A coffee press filter needs an elastic ring that pushes the hem of its mesh outwards against the pot's wall all round. In place, the hem's inner face is 89 mm across. The ring is carried by a plate 1 mm thick and 86 mm across, whose rim lies 2 mm above the mesh and has 72 slots, 1.5 mm wide and running from 38.4 to 41.2 mm radius. Total outward force should be about 25 N: enough drag to hold the plunger up, yet easy to press by hand. It works in hot coffee and is washed daily. 20,000 are needed each year.

A coil closed to a ring presses evenly and yields wherever the wall is out of round. It is wound from 0.9 mm stainless 301 spring wire, with one turn through each slot, so 72 turns. The ends are hooked together once it is in the plate.

The coil is 5.7 mm across outside. It encloses the rim from the mesh upwards and reaches past the plate's edge to the hem. Its mean diameter is 5.3 times the wire, which can still be wound.

Free, the ring's outside radius is 45.4 mm, and the hem closes it by 0.9 mm, shortening it by 5.7 mm. The rate is 70,000 x 0.9⁴/(8 x 4.8³ x 72) = 0.72 N/mm, so the compression along it is 4.1 N and the outward force 2π times that, 26 N.

A 1% error in length changes the force by about 12 N, so the closed ring has to be gauged.

The part in FreeCAD (millimetres):

```python
"""Edge spring."""

from math import cos, radians, sin

import FreeCAD as App
import Part
from FreeCAD import Vector

BORE_R = 45
MESH_T = 0.25
COILS, WIRE_D, COIL_D = 72, 0.9, 4.8
COIL_PRELOAD = 0.9  # the ring is drawn free; the bore closes it by so much, and it presses the mesh's hem there with 26 N


def polar(radius, angle):
    return Vector(radius * cos(radians(angle)), radius * sin(radians(angle)), 0)


HEM_R = BORE_R - 2 * MESH_T
COIL_OUT = HEM_R - WIRE_D / 2 + COIL_PRELOAD
COIL_IN = COIL_OUT - COIL_D
COIL_R = COIL_D / 2

half = 180 / COILS
pitch = 2 * COIL_IN * sin(radians(half))
helix = Part.Wire(Part.makeHelix(pitch, pitch, COIL_R))
section = Part.Wire(Part.makeCircle(WIRE_D / 2, Vector(COIL_R, 0, 0), Vector(0, -1, 0)))
turn = helix.makePipeShell([section], True, True, 1)
chord = App.Placement(
    polar(COIL_IN, 0) + polar(COIL_R, half),
    App.Rotation(polar(-1, half), Vector(0, 0, 1), polar(1, half + 90), "ZXY"),
)
turns = []
for i in range(COILS):
    coil = turn.copy()
    coil.Placement = App.Placement(Vector(), App.Rotation(Vector(0, 0, 1), i * 360 / COILS)) * chord
    turns.append(coil)
spring = turns[0].multiFuse(turns[1:])

result = spring
Part.show(result)
```
